We need the skirt of a wheeled receptionist figure: a smooth flared shell that hides the steel column. Heights are from the floor, x and y from the column's axis, front toward -y.

Below, it meets a cover at z 265, whose edge is 332 wide and runs from y -165 to 160. Above, the hip shell starts at z 550, 202 wide, y -108 to 92, with a 3 mm wall. Neither may touch it. It is carried by a ring with its top face at z 540, 172 across, with four M4 threads on the diagonals of a 158 circle. It goes on from above, over a 140 mm plate.

Two light strips, 7.5 wide, curve down the front from (x ±38, z 513) to (±65, 442), and the middle line of a 7 wide open loop on each side spans y -79 to 20 and z 306 to 436. Each light is glued in from behind, by a 3.5 mm lip all round it. A 120 x 170 panel, centred on the back at z 385, gives a hand access; its corners have a radius of 14, and its screws sit at x ±47, z 313 and 457, in bosses that end 5 mm under its outer face.

Indoor use, guests' hands, 12 a year.

At 12 a year a mould for a double-curved shell this size isn't worth making, so I have it laser-sintered in PA12, filled, sanded and painted. The wall is 3 mm.

It runs from z 266 to 549, which leaves 1 mm to the shell at each end. A 4 mm shelf inside rests on the ring at z 540 and takes the four M4 screws. Its opening is 146 mm, so it drops over the 140 mm plate with 3 mm all round. From the shelf a 2 mm lip rises to z 557, inside the hip shell and 1 mm clear of its wall, so nobody can look through the joint.

The light slots are 0.2 mm wider than their strips. The rear window leaves 0.5 mm round the panel. Behind each corner an ear, tied to the wall beside the window, carries a 2.3 mm pilot hole for a 2.9 tapping screw. Shelf, lip and ears are all printed with the shell.

The part in FreeCAD (millimetres):

```python
"""Skirt."""

import math
import FreeCAD as App
import Part
from FreeCAD import Vector

CLEARANCE = {2: 2.4, 2.2: 2.6, 2.5: 2.9, 2.9: 3.4, 3: 3.4, 4: 4.5, 5: 5.5, 6: 6.6, 8: 9}
PILOT = {2.2: 1.7, 2.9: 2.3}
KNEE_RING_Z = 540
KNEE_SCREWS = 158
TOP_D = 140
HATCHES, HATCH_WIDTH, HATCH_MARGIN = {"skirt": (300, 470)}, 120, 13
STRIPE_START = 84
LIGHTS = {"Calf": (0, 7.5, [(38, 513), (48, 478), (65, 442)]),
          "Skirt": (90, 7, [(-20, 436), (-55, 407), (-76, 372), (-79, 342), (-63, 317), (-35, 306), (-5, 311), (17, 335), (20, 372), (4, 415)])}
WALL = 3
SEAM, PANEL_GAP, SHELL_GAP = 0.2, 0.5, 1   # bonded, round a panel that comes off, and between shells on the welded column
SKIRT_FOOT = 265
KNEE = 550
SKIRT_ROWS = [(SKIRT_FOOT + SHELL_GAP, 166, -165, 160, 0, 2.35), (285, 156, -150, 150, 0, 2.3), (320, 146, -135, 138, 0, 2.2), (375, 135, -122, 123, 0, 2.15),
              (435, 123, -115, 110, -2, 2.1), (490, 112, -112, 100, -4, 2.1), (530, 104, -109, 94, -6, 2.1), (KNEE - SHELL_GAP, 101, -108, 92, -7, 2.1)]


def row_at(rows, keys, s):
    """The row at s, on curves that pass through the given rows and never overshoot them."""
    rates = [[(v - u) / (t - r) for u, v in zip(a, b)] for a, b, r, t in zip(rows, rows[1:], keys, keys[1:])]
    slopes = [rates[0], *([2 * p * q / (p + q) if p * q > 0 else 0 for p, q in zip(a, b)] for a, b in zip(rates, rates[1:])), rates[-1]]
    k = min(max(sum(key <= s for key in keys) - 1, 0), len(rows) - 2)
    h = keys[k + 1] - keys[k]
    t = (s - keys[k]) / h
    return [(1 + 2 * t) * (1 - t) ** 2 * a + t * (1 - t) ** 2 * h * p + t * t * (3 - 2 * t) * b + t * t * (t - 1) * h * q
            for a, b, p, q in zip(rows[k], rows[k + 1], slopes[k], slopes[k + 1])]


def on_row(row, turn):
    """The point of a section at that turn from the front, in radians toward +x."""
    z, half, front, back, mid, n = row
    s, c = math.sin(turn), math.cos(turn)
    r = (abs(s) ** n + abs(c) ** n) ** (-1 / n)
    deep = (back - front) / 2 + (mid - (front + back) / 2) * r * c
    return Vector(half * r * s, mid - deep * r * c, z)


def net(rows, count, around=24):
    """Rings of points at even steps up a skin."""
    keys = [0]
    for a, b in zip(rows, rows[1:]):
        keys.append(keys[-1] + math.hypot(b[0] - a[0], max(abs(b[i] - a[i]) for i in (1, 2, 3))))
    turns = [2 * math.pi * (k + 0.5) / around - math.pi for k in range(around)]
    return [[on_row(row, t) for t in turns] for row in (row_at(rows, keys, keys[-1] * i / (count - 1)) for i in range(count))]


def inset(rings, depth):
    """The net moved inward by depth; its end rings stay flat."""
    out, last = [], len(rings) - 1
    for i, ring in enumerate(rings):
        moved = []
        for k, p in enumerate(ring):
            normal = (ring[(k + 1) % len(ring)] - ring[k - 1]).cross(rings[min(i + 1, last)][k] - rings[max(i - 1, 0)][k])
            normal.normalize()
            level = Vector(normal.x, normal.y, 0)
            moved.append(p - normal * depth if 0 < i < last else p - level * (depth / level.dot(level)))
        out.append(moved)
    return out


def spline(points, **options):
    curve = Part.BSplineCurve()
    curve.interpolate(Points=points, **options)
    return curve.toShape()


def skin(depth=0):
    """The solid within the skin, or within a surface that lies depth under it."""
    rings = inset(net(SKIRT_ROWS, 10, 20), depth)
    wires = [Part.Wire([spline(ring, PeriodicFlag=True, Parameters=[float(k) for k in range(len(ring) + 1)])]) for ring in rings]
    return Part.makeLoft(wires, True, False, False, 8)


def spot(solid, x, z):
    """A place on the back of a skin; its z points out of the skin."""
    inside = Part.makeLine(Vector(x, 300, z), Vector(x, 0, z)).common(solid)
    point = max(inside.Vertexes, key=lambda v: v.Y).Point
    side = max(solid.Faces, key=lambda f: f.BoundBox.ZLength)
    return facing(point, side.normalAt(*side.Surface.parameter(point)))


def facing(at, way):
    """A place whose z points along way and whose x is level."""
    across = UP.cross(way)
    return App.Placement(at, App.Rotation(across, way.cross(across), way, "ZXY"))


def box(x0, x1, y0, y1, z0, z1):
    return Part.makeBox(abs(x1 - x0), abs(y1 - y0), abs(z1 - z0), Vector(min(x0, x1), min(y0, y1), min(z0, z1)))


def disc(d, z0, z1):
    return Part.makeCylinder(d / 2, z1 - z0, Vector(0, 0, z0))


def seen_from(turn, side=1):
    """The way out of the robot at that turn from the front, and the level way across it."""
    s, c = math.sin(math.radians(turn)), math.cos(math.radians(turn))
    return Vector(side * s, -c, 0), Vector(side * c, s, 0)


def stroke(points, width, turn=0, side=1):
    """A round-ended stripe along a line, drawn through a skin at that turn from the front."""
    normal, across = seen_from(turn, side)
    line = spline([across * u + normal * (STRIPE_START if turn else 0) + Vector(0, 0, z) for u, z in points])
    count = 2 * len(points)
    steps = [line.getParameterByLength(line.Length * k / count) for k in range(count + 1)]
    middle = [line.valueAt(t) for t in steps]
    along = [line.tangentAt(t) for t in steps]
    left, right = ([p + d.cross(normal) * (hand * width / 2) for p, d in zip(middle, along)] for hand in (1, -1))
    ends = [Part.Arc(left[k], middle[k] + along[k] * (out * width / 2), right[k]).toShape() for k, out in ((0, -1), (-1, 1))]
    return Part.Face(Part.Wire([spline(left), ends[1], spline(right), ends[0]])).extrude(normal * 200)


def square(d):
    """Four places on a circle, on the diagonals."""
    return [(x * d / math.sqrt(8), y * d / math.sqrt(8)) for x, y in ((1, 1), (-1, 1), (-1, -1), (1, -1))]


UP = Vector(0, 0, 1)
FAR = 2000


def light_slots():
    return [stroke(line, width + SEAM, turn, s) for turn, width, line in LIGHTS.values() for s in (-1, 1)]


def hatch_window(name, grow):
    """The room that a panel's window takes in the back, larger than the panel by grow on every side."""
    low, high = HATCHES[name]
    half = HATCH_WIDTH / 2 + grow
    block = box(-half, half, 40, 200, low - grow, high + grow)
    return block.makeFillet(14 + grow, [e for e in block.Edges if e.BoundBox.YLength > 100])


def hatch_screws(name, solid):
    low, high = HATCHES[name]
    return [spot(solid, s * (HATCH_WIDTH / 2 - HATCH_MARGIN), z) for s in (-1, 1) for z in (low + HATCH_MARGIN, high - HATCH_MARGIN)]


def open_hatch(part, name, outer, core):
    """The window in a shell, with an ear behind each of its corners."""
    places = hatch_screws(name, outer)
    blocks = []
    for place in places:
        s = -math.copysign(1, place.Base.x)
        for shape in (box(-6 * s, 27 * s, -6, 6, -14, -5), box(18 * s, 27 * s, -6, 6, -6, 0)):
            blocks.append(shape.transformed(place.toMatrix()))
    # ears, trimmed where they run into the skin's wall
    ears = blocks[0].multiFuse(blocks[1:]).common(core)
    part = part.cut(hatch_window(name, PANEL_GAP)).fuse(ears).removeSplitter()
    return part.cut([disc(PILOT[2.9], -15, -4).transformed(place.toMatrix()) for place in places])


def make_skirt():
    lip = row_at(SKIRT_ROWS, [r[0] for r in SKIRT_ROWS], KNEE)

    def ring(less):
        row = (KNEE_RING_Z + 1, lip[1] - less, lip[2] + less, lip[3] - less, *lip[4:])
        return Part.Face(Part.Wire([spline([on_row(row, k * math.pi / 10) for k in range(20)], PeriodicFlag=True)]))

    outer, core = skin(), skin(1.5)
    part = outer.cut(skin(WALL))
    flange = disc(300, KNEE_RING_Z, KNEE_RING_Z + 4).cut(disc(TOP_D + 6, 0, FAR)).common(core)
    rim = ring(WALL + 1).cut(ring(WALL + 3)).extrude(UP * (KNEE + 6 - KNEE_RING_Z))
    part = part.fuse(flange).fuse(rim).removeSplitter()
    screws = [Part.makeCylinder(CLEARANCE[4] / 2, 5, Vector(x, y, KNEE_RING_Z)) for x, y in square(KNEE_SCREWS)]
    part = part.cut(light_slots() + screws)
    return open_hatch(part, "skirt", outer, core).removeSplitter()


result = make_skirt()
Part.show(result)
```
